Beside the brush roller of a floor robot, this open case holds the roller's gear train and motor. Datum: roller axis, x to the rear, y up, depth outboard from the motor's mounting face. A 10 x 19 x 5 bearing sits on the roller axis at depth 1 to 6. Gears turn on 2 mm pins at (-19.5, 9.3), 28.3 mm across, and (-37.4, 13.6), 30.8 across; the roller's gear is 18.1 across. They lie between depths 3 and 12.6. The motor sits inboard at (-30.0, 31.0), with a 10 mm boss and two M2.5 threads 16 apart, square to the line to the last gear. A cover closes the outboard side. Chassis posts end at (-60, 9.5) and (15.5, -1.5), at depth 9. Free space reaches up to y 47 and to depth 26, but from x -15 rearward the tank's bay comes down to y 26 or lower. Below lies the chassis floor at y -7.5, open down to -12 within 10 mm of the roller axis and to depth 15.6. Over the battery, where x is below -33 and depth under 2, the floor rises to y -4.5. A 1.2 mm cove at the foot of the roller tunnel's wall reaches out to depth 0.65; at depth 0 it stands at y -7.3. The roller's worst torque is 0.15 N m, in dust and hair. Quantity: 500,000 a year.

Gear centres must hold while the motor warms and the roller jams. At 0.15 N m the roller's gear, 8 mm in pitch radius, takes 19 N, and the idler's pin nearly twice that. I choose nylon with 30% glass, injection moulded, for stiffness at small walls.

The outline is four overlapping circles that follow the gears, 13 mm deep, with a 2 mm floor and walls of about 2 mm. The idler clears its wall by about 0.4 mm. The bearing presses into an 18.91 mm seat, 5 mm deep, against a 1 mm lip. Each pin stands in a blind hole that starts 0.8 mm above the outer face, and the bosses round them set the gears' heights.

The motor's boss centres in a 10.1 mm hole, and two clearance holes take its screws. Three small bosses on the rim hold the cover. Two feet, 2.5 mm thick, rest on the chassis posts and are screwed from above. Their holes run across the mould's pull, so each needs a side pin.

Underneath, the chassis is close. Plain round walls would clear the raised floor over the battery by about 0.02 mm, and the rest of the floor by 0.1 mm at the lower cover boss. Mouldings vary by more, and a case that lands there first does not rest on its posts. So the case has a flat at y -4.2 over the raised floor, up to depth 2.5, and another under the idler's wall and that boss. The second slopes from y -7.2 at the rim to -6.9 at the inboard edge, where a plain wall would come within about 0.12 mm of the cove at the tunnel's foot. The flats take off 0.3 mm at most, and leave 0.3 mm to floor and cove. I ask the cover's designer for a flat at y -7.2 under the same wall and boss, 0.2 mm deep at most. Without it the cover's boss stays 0.1 mm from the floor, and can still land first.

CAD program (CadQuery, mm):

```python
"""Brush gear case. x to the rear, y up, z outboard from the motor's mounting face; the roller axis lies at x -22, y 20.5, not at the origin."""

import math
import cadquery as cq

INNER = 2.5  # thickness of the feet
THIN = 2  # gear cases and flanges
RIB_DRAFT = 0.6  # degrees, ribs, bosses and bores
THIN_COVE = 1
SMALL = (2.2, 6.5, 4.2, 1.8)
MEDIUM = (2.6, 8, 4.9, 2.2)
PRESS = 0.09  # on the diameter. The bearing is also shut in between the lip and the roller's gear
FIRST_SMALL = (0.6, 13, 0.3)
SECOND_BIG, SECOND_SMALL = (0.6, 50, -0.3), (0.8, 12, 0.3)
IDLER, ROLLER_GEAR = (0.8, 34, -0.3), (0.8, 20, 0.3)
THRUST_D = 4.6
GEAR_PIN, PIN_FLOOR = 2, 0.8  # the pins slip into blind holes at both ends, and are shut in


def polar(r, angle, about=(0, 0)):
    return about[0] + r * math.cos(math.radians(angle)), about[1] + r * math.sin(math.radians(angle))


def spacing(a, b):
    return a[0] * (a[1] + b[1]) / 2


ROLLER_Y = -22
ROLLER_Z = 20.5
BRUSH_BOX_DEPTH = 13
ROLLER_AT = ROLLER_Y, ROLLER_Z
IDLER_AT = polar(spacing(IDLER, ROLLER_GEAR), 154.5, ROLLER_AT)
BRUSH_CLUSTER_AT = polar(spacing(SECOND_SMALL, IDLER), 166.5, IDLER_AT)
BRUSH_MOTOR_ANGLE = 67
BRUSH_MOTOR_AT = polar(spacing(FIRST_SMALL, SECOND_BIG), BRUSH_MOTOR_ANGLE, BRUSH_CLUSTER_AT)
BRUSH_BOX_LUGS = [(-68, 51), (-51.5, 15.7), (-22.5, 33.5)]
BRUSH_BOX_FEET = [(-82, 30), (-6.5, 19)]  # x of the screw, y of the underside
FLOOR, BATTERY_FLOOR = 13, 16  # y of the chassis' floor, and of its raised part over the battery
FLOOR_GAP = 0.3  # kept free under the case, so that it rests on its posts
DC_MOTOR_BOSS = 10  # boss round the shaft, diameter
DC_MOTOR_SCREWS = [-8, 8]  # threads in the front from the middle, along x


def spun(at, *profile):
    """A profile of (r, z) corners, revolved about the upright axis through at."""
    return cq.Workplane("XZ", origin=(*at, 0)).polyline(profile).close().revolve(360, (0, 0), (0, 1))


def narrowed(r, length):
    return r - length * math.tan(math.radians(RIB_DRAFT))


def boss(d, at, z0, z1):
    """A round boss or room from z0 to z1, narrowing on the way by the draft."""
    return spun(at, (0, z0), (d / 2, z0), (narrowed(d / 2, abs(z1 - z0)), z1), (0, z1))


def pilot(at, mouth, screw, deep):
    """The hole for a thread-forming screw, 0.8 d, with a lead-in."""
    r = 0.4 * screw[0]
    return spun(at, (0, mouth), (r + 0.35, mouth), (r, mouth - 0.5), (r - 0.01 * deep, mouth - deep), (0, mouth - deep))


depth = BRUSH_BOX_DEPTH
brush_box_plan = [(ROLLER_AT, 23.4), (IDLER_AT, 33.2), (BRUSH_CLUSTER_AT, 36.4), (BRUSH_MOTOR_AT, 26.6)]

case = boss(brush_box_plan[0][1], brush_box_plan[0][0], depth, 0)
for at, d in brush_box_plan[1:]:
    case = case.union(boss(d, at, depth, 0))
for x, y in BRUSH_BOX_FEET:
    middle = x + 2 if x < ROLLER_Y else x - 2
    foot = (
        cq.Workplane("XY", origin=(middle, y + INNER / 2, depth))
        .rect(12, INNER)
        .extrude(-8, taper=RIB_DRAFT)
    )
    case = case.union(foot)
for at in BRUSH_BOX_LUGS:
    case = case.union(boss(5.2, at, depth, depth - 8))

for at, d in brush_box_plan:
    room = boss(d - 2 * THIN, at, depth, THIN).faces("<Z").edges().fillet(THIN_COVE)
    case = case.cut(room)
for at in BRUSH_BOX_LUGS:
    case = case.cut(pilot(at, depth, SMALL, 6.5))

# Seat of the 6800 bearing; the gear and the cover keep it in
case = case.union(boss(22.4, ROLLER_AT, THIN, 6))
seat = (19 - PRESS) / 2
case = case.cut(
    spun(
        ROLLER_AT,
        (0, depth),
        (19.8 / 2, depth),
        (narrowed(19.8 / 2, depth - 6), 6),
        (seat + 0.3, 6),
        (seat, 6 - 0.3),
        (seat, 1),
        (16.4 / 2, 1),
        (16.4 / 2, 0),
        (0, 0),
    )
)

# Pin seats, with a chamfer at the mouth
pin_r, pin_mouth = (GEAR_PIN + 0.04) / 2, GEAR_PIN / 2 + 0.25
for at, tip in ((IDLER_AT, 7.3), (BRUSH_CLUSTER_AT, 2.9)):
    case = case.union(boss(THRUST_D, at, THIN, tip))
    case = case.cut(
        spun(at, (0, tip), (pin_mouth, tip), (pin_r, tip - (pin_mouth - pin_r)), (pin_r, PIN_FLOOR), (0, PIN_FLOOR))
    )

# The hole that centres the motor, and those for its two screws, square to the line of its gears
motor_holes = (
    cq.Workplane("XY")
    .pushPoints([BRUSH_MOTOR_AT])
    .circle((DC_MOTOR_BOSS + 0.1) / 2)
    .pushPoints([polar(r, BRUSH_MOTOR_ANGLE + 90, BRUSH_MOTOR_AT) for r in DC_MOTOR_SCREWS])
    .circle(2.8 / 2)
    .extrude(THIN)
)
case = case.cut(motor_holes)

# Screw holes through the feet
for x, y in BRUSH_BOX_FEET:
    case = case.cut(cq.Workplane("XZ", origin=(x, y - 0.5, 9)).circle((MEDIUM[0] + 0.3) / 2).extrude(-90.5))

# Flats over the raised floor, and under the idler's wall and the lower lug; the second slopes, to clear the cove at the tunnel's foot too
raised, low = BATTERY_FLOOR + FLOOR_GAP, FLOOR + FLOOR_GAP
case = case.cut(
    cq.Workplane("YZ", origin=(-66, 0, 0))
    .polyline([(raised - 1, 0), (raised + 0.05, 0), (raised, 2.5), (raised - 1, 2.5)])
    .close()
    .extrude(11)
)
case = case.cut(
    cq.Workplane("YZ", origin=(-55, 0, 0))
    .polyline([(low - 1, 0), (low + 0.3, 0), (low, depth), (low - 1, depth)])
    .close()
    .extrude(19)
)

result = case
```
